This is the frame of an optical encoder on the rear of a motor. Datum: its mounting face, z = 0, rearward positive.
- Mount: 36 H7 bore, 3 deep or more, in a 100 mm face; four M4 threads on a 91 circle, the first 22.5 degrees clockwise from the top, seen from behind. Midway between them, on the same circle, stand four screw heads, 7 mm across and 4 high. The encoder must turn 2.4 degrees each way for zero setting.
- Spindle bearings, 12 x 21 x 5: at z = 10 to 15 and 24 to 29. A wave washer, 1 mm high when fitted, pushes the front one forward with 25 N.
- Coupling in front: 18 mm across, its disc ending near z = 0 and its rear tongue, 14 mm long, at z = 6.
- Glass disc: 60 mm, front face at z = 32.
- Light path, 23.5 below the axis: lamp with a 5.4 mm flange at z = 10.5, lens of 15 mm at z = 23.5, glass mask 18 x 15 x 1.5 with its rear face 0.4 from the disc. The mask's upper edge is 15.5 below the axis; its upper corners are cut off at 45 degrees, seen from behind by 1.8 on the right and 3.5 on the left.
- Board: 78 mm, at z = 37, four M3 on a 70 circle.
- Cap: 102 clear.
- 10,000 a year.

Disc and mask run 0.4 mm apart, so I want one rigid piece from the mount to the mask. A cup 80 mm across, die-cast in A380, holds the bearing hub, a tower for the light path and four bosses for the board.

The pilot, 35.98 mm, and both 21.02 mm bearing seats are turned in one chucking. Between the seats stands a rib 8 mm thick. The rear bearing rests on one side of it, and the wave washer pushes the front bearing away from the other, which loads both.

The tower is cored from both ends, and a 3 mm web holds the lamp. The seats of lens and mask are milled afterwards. The mask's pocket has two different corner sizes, so that the mask goes in one way only. Its upper corners are cut at 45 degrees by 1.5 and 3.2 mm, a little less than the mask's 1.8 and 3.5, so the mask lies against its two walls; with corners rounded 2.5 and 5 mm it would foul the casting by 0.1 and 0.18 mm. Turned over, the mask would have to lie 1.2 mm lower to clear the larger cut, and the pocket's lower corners stop it at 0.6. The cuts' ends are rounded 0.5 mm, which takes a 1 mm cutter. Outside the smaller cut the tower keeps a wall of only 0.4 mm, 1 mm high; a corner rounded 1.5 mm would leave less than 0.1.

Four ears have slots 8.5 mm long. An M4 screw moves 2.25 mm each way in them, which at radius 45.5 is 2.8 degrees.

CAD program (CadQuery, mm):

```python
"""Encoder base. Z runs rearward and Y up; the mounting face, the brief's z = 0, lies at z = 230 here."""

from math import radians, tan
import cadquery as cq

STOCK = 0.5  # on the machined faces of the castings
LEAD_IN = 0.5
REAR_END = 224
OUTER_DRAFT = 1.5
CORE_DRAFT = 2
SLEEVE_D = 100
SLEEVE_T = 6
SLEEVE_END = REAR_END + SLEEVE_T
SLEEVE_CIRCLE = 91
CODER_ANGLE = 67.5
SLIP = 0.02
M4_CLEAR = 4.5
BOND_GAP = 0.02
CODER_PILOT_D, CODER_PILOT_H, CODER_CHAMBER_D = 36, 3, 23
CODER_D, CODER_WALL, CODER_FLOOR, CODER_HUB_D, CODER_HUB_BORE = 80, 2.5, 4.5, 28, 19
CODER_PARTING = SLEEVE_END + 2
EAR_W, EAR_SLOT = 17, 8.5
CODER_BEARING, CODER_FRONT_Z, CODER_REAR_Z = (12, 21, 5), 240, 254  # 6801
CODER_WAVE = (17, 20.5, 0.25, 3, 1)
CODER_RIB_Z, CODER_CHAMBER_END = CODER_FRONT_Z + CODER_BEARING[2] + CODER_WAVE[4], CODER_FRONT_Z - 1.5
DISC_Z = 262
GLASS_T = 1.5
TRACK_R, MASK_GAP = 23.5, 0.4
MASK, MASK_Z, MASK_PLAY, MASK_DEPTH = (18, 15), DISC_Z - MASK_GAP - GLASS_T, 0.15, 1
MASK_EDGE = 8 - TRACK_R
POCKET_CUTS, CUT_ROUND, POCKET_ROUND = (1.5, 3.2), 0.5, 2.5  # with their rounding, the cuts stay within the mask's 1.8 and 3.5, so that it reaches both walls
TOWER_W, TOWER_TOP, WELL_RUN = 23, MASK_Z + MASK_DEPTH, 5.5
LENS_D = 15
LENS_FOCUS = 12
LENS_STOP = 13.4
LENS_Z = 253.5
LENS_SEAT_D = LENS_D + 0.05
LAMP, LAMP_FLANGE, LAMP_DIE = (4.7, 3.6), (5.4, 0.3), 1  # TO-46: diameter and height of can and flange; height of the emitter
LAMP_Z, LAMP_WEB, LAMP_WAY = LENS_Z - LENS_FOCUS - LAMP_DIE, 3, 4
BOARD_Z = 267
BOARD_CIRCLE = 70
BOARD_BOSS_D, BOARD_THREAD, BOARD_DEPTH = 7, 9.5, 12
TAP_DRILL = {3: 2.5, 4: 3.3, 5: 4.2, 8: 6.8}
DRILL_POINT = 140


def slope(degrees):
    return tan(radians(degrees))


def level(z):
    return cq.Workplane("XY", origin=(0, 0, z))


def turned(*corners):
    """A half section from (radius, z) corners, revolved about Z."""
    return cq.Workplane("XZ").polyline(corners).close().revolve(360, (0, 0, 0), (0, 1, 0))


def tapped_hole(d, thread_depth, depth):
    """A drilled hole down from z = 0, with its point and its thread, which is drawn plain."""
    drill = TAP_DRILL[d] / 2
    return turned((0, 0), (d / 2, 0), (d / 2, -thread_depth), (drill, -thread_depth),
                  (drill, -depth), (0, -depth - drill / slope(DRILL_POINT / 2)))


def coder_hollow(radius, top, depth):
    """It leaves the board's bosses"""
    mouth = (
        cq.Sketch()
        .circle(radius)
        .parray(BOARD_CIRCLE / 2, 45, 360, 4)
        .circle(BOARD_BOSS_D / 2, mode="s")
        .reset()
        .vertices()
        .filter(lambda v: abs(v.Center().Length - radius) < 0.01 and abs(v.Center().y) > 0.01)
        .fillet(2)
        .reset()
    )
    return level(top).placeSketch(mouth).extrude(-depth, taper=OUTER_DRAFT)


def coder_tower(floor):
    """The bearings' hub, and the tower that carries lamp, lens and mask and runs into the wall"""
    spread = (TOWER_TOP - floor) * slope(OUTER_DRAFT)
    hub = CODER_HUB_D / 2 + spread
    foot = (
        cq.Sketch()
        .circle(hub)
        .push([(0, -TRACK_R)])
        .circle(TOWER_W / 2 + spread)
        .reset()
        .push([(0, -TRACK_R - CODER_D / 4)])
        .rect(TOWER_W + 2 * spread, CODER_D / 2)
        .reset()
        .circle((CODER_D - CODER_WALL) / 2, mode="i")
        .clean()
        .vertices()
        .filter(lambda v: abs(v.Center().Length - hub) < 0.01 and v.Center().y < -1)
        .fillet(1.5)
        .reset()
    )
    return level(floor).placeSketch(foot).extrude(TOWER_TOP - floor, taper=OUTER_DRAFT)


def lamp_well():
    """The tower is cored from both ends, about the lamp's axis and on toward the wall."""
    web, can = LAMP_Z + LAMP_FLANGE[1], LAMP[0] / 2 + 0.05
    width = LENS_STOP + 2 * (TOWER_TOP - LENS_Z) * slope(CORE_DRAFT)

    def core(mouth, bottom):
        return (
            level(mouth)
            .center(0, -WELL_RUN / 2)
            .slot2D(WELL_RUN + width, width, 90)
            .extrude(bottom - mouth, taper=CORE_DRAFT)
        )

    front = core(SLEEVE_END - CODER_PILOT_H, web).faces(">Z").edges().fillet(1)
    rear = core(TOWER_TOP, web + LAMP_WEB).faces("<Z").edges().fillet(1)
    seat = turned((0, web), (can, web), (can + 0.15, web + LAMP_WEB), (0, web + LAMP_WEB))
    return front.union(seat).union(rear)


def cast_coder_base():
    """The die casting: a cup with a bearing hub, four slotted ears and the lamp's tower"""
    rim, bearing, throat = CODER_D / 2, CODER_BEARING[1] / 2, CODER_HUB_BORE / 2
    face, floor, top = SLEEVE_END - STOCK, SLEEVE_END + CODER_FLOOR, BOARD_Z + STOCK
    nose, pilot, chamber = SLEEVE_END - CODER_PILOT_H, CODER_PILOT_D / 2, CODER_CHAMBER_D / 2
    wall = rim - 0.2 - (top - floor) * slope(1)
    foot = (
        cq.Sketch()
        .parray(rim, CODER_ANGLE, 360, 4)
        .rect(rim, EAR_W)
        .reset()
        .circle(SLEEVE_D / 2 + STOCK, mode="i")
        .circle(rim)
        .clean()
        .vertices()
        .filter(lambda v: abs(v.Center().y) > 0.01)
        .fillet(2)
        .reset()
    )
    base = (
        level(CODER_PARTING).placeSketch(foot).extrude(floor - CODER_PARTING, taper=CORE_DRAFT)
        .union(level(CODER_PARTING).placeSketch(foot).extrude(face - CODER_PARTING, taper=CORE_DRAFT))
        .union(turned((0, nose), (pilot + STOCK, nose), (pilot + STOCK + 0.1, face), (pilot + 2, face),
                      (pilot + 2, SLEEVE_END), (0, SLEEVE_END)))
        .union(turned((0, floor), (rim - 0.2, floor), (wall, top), (0, top)))
        .cut(coder_hollow(wall - CODER_WALL, top, top - floor))
        .union(coder_tower(floor))
    )
    # The tower's corners with the wall, then the edges of the cup's floor
    corners = cq.selectors.BoxSelector((-TOWER_W / 2 - 1, -rim, floor + 1), (TOWER_W / 2 + 1, -TRACK_R - 1, TOWER_TOP - 1))
    base = base.edges(corners).fillet(2)
    base = (
        base.faces("|Z")
        .filter(lambda f: abs(f.Center().z - floor) < 0.1)
        .sort(lambda f: f.Area())[-1]
        .edges()
        .fillet(0.8)
    )
    base = base.cut(
        turned((0, nose), (chamber + 0.3, nose), (chamber - 0.3, CODER_CHAMBER_END), (bearing - 0.3, CODER_CHAMBER_END + 1),
               (bearing - 0.6, CODER_RIB_Z - STOCK), (throat - 0.6, CODER_RIB_Z - STOCK), (throat - 0.3, CODER_REAR_Z + STOCK),
               (bearing - 0.6, CODER_REAR_Z + STOCK), (bearing - 0.3, TOWER_TOP), (0, TOWER_TOP))
    )
    base = base.cut(lamp_well().translate((0, -TRACK_R, 0)))
    # The lamp's leads leave through a channel
    channel = (
        level(face)
        .center(0, -TRACK_R - rim / 4)
        .rect(LAMP_WAY, rim / 2)
        .extrude(CODER_PARTING - face, taper=5)
    )
    slots = (
        level(floor)
        .polarArray(SLEEVE_CIRCLE / 2, CODER_ANGLE, 360, 4)
        .slot2D(EAR_SLOT + 0.4, M4_CLEAR + 0.4, 90)
        .extrude(face - floor, taper=CORE_DRAFT)
    )
    return base.cut(channel).cut(slots)


def coder_pilot():
    pilot, nose = (CODER_PILOT_D - SLIP) / 2, SLEEVE_END - CODER_PILOT_H
    return [(pilot - LEAD_IN, nose), (pilot, nose + LEAD_IN), (pilot, SLEEVE_END)]


def coder_bore():
    """(radius, z) through the hub: the front bearing's seat, the rib and the rear bearing's seat."""
    bearing, throat = (CODER_BEARING[1] + BOND_GAP) / 2, CODER_HUB_BORE / 2
    return [(bearing + LEAD_IN, CODER_CHAMBER_END), (bearing, CODER_CHAMBER_END + 1), (bearing, CODER_RIB_Z), (throat, CODER_RIB_Z),
            (throat, CODER_REAR_Z), (bearing, CODER_REAR_Z), (bearing, TOWER_TOP - LEAD_IN), (bearing + LEAD_IN, TOWER_TOP)]


def mask_pocket():
    """Outline of the pocket; the mask is pushed against its inner and its right wall while the adhesive sets."""
    right, (small, large) = MASK[0] / 2, POCKET_CUTS
    left, end = -right - MASK_PLAY, MASK_EDGE - MASK[1] - POCKET_ROUND
    corners = [(right, end), (right, MASK_EDGE - small), (right - small, MASK_EDGE),
               (left + large, MASK_EDGE), (left, MASK_EDGE - large), (left, end)]
    return (
        cq.Sketch()
        .polygon(corners + corners[:1])
        .vertices("not <Y")
        .fillet(CUT_ROUND)
        .reset()
        .vertices("<Y")
        .fillet(POCKET_ROUND)
        .reset()
    )


board_hole = tapped_hole(3, BOARD_THREAD, BOARD_DEPTH).val()
board_holes = (
    level(BOARD_Z)
    .polarArray(BOARD_CIRCLE / 2, 45, 360, 4)
    .eachpoint(lambda loc: board_hole.moved(loc), True)
)

result = (
    cast_coder_base()
    .intersect(turned((0, SLEEVE_END - CODER_PILOT_H), *coder_pilot(), (SLEEVE_D / 2, SLEEVE_END), (SLEEVE_D / 2, BOARD_Z), (0, BOARD_Z)))
    .cut(turned((0, CODER_CHAMBER_END), *coder_bore(), (0, TOWER_TOP)))
    .cut(level(MASK_Z).placeSketch(mask_pocket()).extrude(MASK_DEPTH))
    .cut(level(LENS_Z).center(0, -TRACK_R).circle(LENS_SEAT_D / 2).extrude(MASK_Z - LENS_Z))
    .cut(board_holes)
)
```
